A floor scrubber's brush roller, 50 mm in radius, throws grit backward into a tray that must hold at least 1.2 litres level, let water drain and slide out to the left by hand. From the roller's axis, the rail it rests on is 31 mm below, with a lip whose inner face is 51 mm behind; the housing's rear wall is 103 mm behind, its roof 57 mm above, and the rail's drain slots, 150 × 16 mm, lie 78 mm behind, at the middle and 165 mm to either side. The right end wall is 278 mm from the middle and the removable left end plate 302 mm, with an opening 59 to 85 mm behind and 27 to 36 mm above the axis, which should admit only a tray put in the right way round; detergent is present, and 1,500 are needed a year.

Polypropylene shrugs off detergent, and one moulding gives trough, drain and grip together. The walls are 2.5 mm with about 1° of draft, opening upward. The front wall passes the bristles by 2.5 mm. Its rim is 33 mm above the axis, which leaves 24 mm under the roof for the grit to fly in; the rear rim is 18 mm higher and stops it. Level with the front rim the tray holds about 44 × 537 × 61 mm, or 1.4 litres.

Twenty-one 4 mm holes drain it, seven over each slot. A tab on the left end has a 20 mm finger hole, and its narrower tongue, 22 mm wide at the root, passes through the plate's opening. Turned round, the tongue meets the right end wall and the tray stops some 43 mm short, so the end plate can't close.

The model, in build123d:

```python
"""Debris tray. x: to the left from the middle, y: rearward, z: up; the roller's axis lies at y = 525, z = 85."""

import math
from build123d import *

ADD, CUT, KEEP = Mode.ADD, Mode.SUBTRACT, Mode.INTERSECT
X, Y, Z = Vector(1, 0, 0), Vector(0, 1, 0), Vector(0, 0, 1)
FAR = 1300
ROTO_WALL = 4
ROLLER_R, ROLLER_HALF, ROLLER_Y = 50, 275, (415, 525)
TUNNEL_Y = (353, 631)
TUNNEL_HALF = 302


def figure(outline, grow=0.0, kind=Kind.ARC):
    """A sketch through the corners (u, v) or (u, v, radius), grown all round."""
    turn = sum(a[0] * b[1] - b[0] * a[1] for a, b in zip(outline, [*outline[1:], outline[0]]))
    with BuildSketch() as sketch:
        Polygon(*[p[:2] for p in outline[:: 1 if turn > 0 else -1]], align=None)
        for u, v, radius in (p for p in outline if len(p) > 2 and p[2] > 0):
            fillet(sketch.vertices().sort_by_distance((u, v, 0))[0], radius)
        if grow:
            offset(amount=grow, kind=kind)
    return sketch.sketch


def prism(axis, outline, start, end, mode=ADD, grow=0.0, taper=0.0):
    """Extrudes an outline or a sketch along an axis. Its corners are (y, z) for "x", (x, z) for "y", (x, y) for "z"."""
    plane = {"x": Plane.YZ.offset(start), "y": Plane.XZ.offset(-start), "z": Plane.XY.offset(start)}[axis]
    sketch = figure(outline, grow) if isinstance(outline, list) else outline
    way = {"x": X, "y": Y, "z": Z}[axis] * math.copysign(1, end - start)
    return extrude(plane * sketch, abs(end - start), dir=way, taper=taper, mode=mode)


def seat(point, way):
    """A place at the point, with its z along the way."""
    return Location(Plane(origin=point, z_dir=way))


def rods(points, way, d, length, mode=ADD, d_end=None):
    """Cylinders or cones that start at the points and run along the way."""
    with Locations(*[seat(p, way) for p in points]):
        if d_end is None:
            Cylinder(d / 2, length, align=(Align.CENTER, Align.CENTER, Align.MIN), mode=mode)
        else:
            Cone(d / 2, d_end / 2, length, align=(Align.CENTER, Align.CENTER, Align.MIN), mode=mode)


def flat(point, normal):
    return Plane(origin=point, z_dir=normal)


def faceted(facets, inset=0.0, radius=0.0, blank=None):
    """The body behind all facets, its edges rounded; with an inset, the room inside a wall so thick (negative: grown)."""
    depth = max(radius, inset)
    with BuildPart() as body:
        add(blank(depth)) if blank else Box(4 * FAR, 4 * FAR, 4 * FAR)
        for plane in facets:
            split(bisect_by=plane.offset(-depth), keep=Keep.BOTTOM)
    return body.part.solid().offset_3d([], depth - inset) if depth > inset else body.part.solid()


def hollow(form, wall=ROTO_WALL):
    add(form(0))
    add(form(wall), mode=CUT)


TRAY_Z = 54
TRAY_DRAIN_Y, TRAY_TAB_Y, TRAY_TAB_Z = 603, (582, 612), 118


def tray_form(w):
    rear = TUNNEL_Y[1] - 3.5
    sides = [flat((s * (ROLLER_HALF - 3), 0, 138), (s, 0, -0.02)) for s in (1, -1)]
    return faceted([*sides, flat((0, rear, 136), (0, 1, -0.018)), flat((0, ROLLER_Y[1] + ROLLER_R + 2, 110), (0, -1, -0.02)), flat((0, 0, TRAY_Z), -Z), flat((0, 0, 300), Z)], w, 4)


TRAY_WALL, TRAY_RIM = 2.5, [(560, 0), (560, TRAY_TAB_Z), (TRAY_TAB_Y[1], TRAY_TAB_Z), (620, 136), (650, 136), (650, 0)]

(front, rear), shoulder = TRAY_TAB_Y, TUNNEL_HALF - 0.5
with BuildPart() as tray:
    hollow(tray_form, TRAY_WALL)
    prism("x", TRAY_RIM, -300, 300, KEEP)
    tongue = [(shoulder, front + 4), (shoulder + 20, front + 5, 6), (shoulder + 20, rear - 5, 6), (shoulder, rear - 4)]
    prism("z", [(ROLLER_HALF - 5, front), (shoulder, front, 1), *tongue, (shoulder, rear, 1), (ROLLER_HALF - 5, rear)], TRAY_TAB_Z - TRAY_WALL, TRAY_TAB_Z)
    rods([(ROLLER_HALF + 12, (front + rear) / 2, TRAY_TAB_Z)], -Z, 20, TRAY_WALL, CUT)  # finger hole
    rods([(x + dx, TRAY_DRAIN_Y, TRAY_Z) for x in (-165, 0, 165) for dx in range(-60, 61, 20)], Z, 4, TRAY_WALL, CUT)  # the water drains off

result = tray.part
```
